- Two of these carry the front cover of a control cabinet, so that one person can lift the cover off for service.
- The cover weighs 12 kg with its switches and screen: 60 N on each.
- Datum: the cover's inner face, and the top of a fixed round rail inside the cabinet.
- Rail: 16 mm diameter, axis 82 mm behind the cover's inner face.
- To take the cover off, it is raised by 30 mm and then drawn forward.
- The rail ends at two posts whose inner faces are 390 mm apart. They must also locate the cover sideways, to within 1 mm.
- The cabinet roof is 93 mm above the rail.
- Indoors; taken off a few times a year.
- 80 a year.

A folded strip does this job in one piece: a flange for the cover, an arm over the rail and a lip behind it. I cut it from 4 mm S355 and bend it twice.

The arm bends most beside the cover, with 60 N × 78 mm = 4.7 N m. A strip 40 mm wide and 4 thick has 107 mm³ there, so the stress is 44 MPa, which leaves plenty for a cover that is dropped onto its rail.

The lip reaches 22 mm below the rail's top, past the whole 16 mm rail, and still clears it within the 30 mm lift. It stands 0.2 mm behind the rail, so the cover can't rattle far. The inside bend radius of 5 mm is smaller than the rail's 8, so the arm sits on the rail and not on the bend.

A 36 mm flange turns upward and is welded to the cover. Each hook's outer edge runs 0.5 mm from its post, which locates the cover.

CAD program (OpenSCAD, mm):

```openscad
// Cover hook. x runs back from the cover's outer face, 2 mm ahead of its inner face; y runs up from the rail's top, and z along the rail.

$fn = 96;

BEND_R = 5;  // inside radius
SKIN = 2;
HOOK_W = 40;
HOOK_T = 4;
RAIL_D = 16;
POST_X = 84;

behind = POST_X + RAIL_D / 2 + 0.2;

// Points of a quarter turn about a centre.
function bend(centre, r, from, to) =
    let (steps = $fn / 4)
    [for (k = [0 : steps])
        let (a = from + (to - from) * k / steps)
        centre + r * [cos(a), sin(a)]];

// Section of the folded sheet.
module folded() {
    outer_r = BEND_R + HOOK_T;
    front = [SKIN + outer_r, outer_r];
    back = [behind - BEND_R, -BEND_R];

    polygon(concat(
        [[SKIN, 36]],
        bend(front, outer_r, 180, 270),
        bend(back, BEND_R, 90, 0),
        [[behind, -22], [behind + HOOK_T, -22]],
        bend(back, outer_r, 0, 90),
        bend(front, BEND_R, 270, 180),
        [[SKIN + HOOK_T, 36]]
    ));
}

linear_extrude(HOOK_W)
    folded();
```
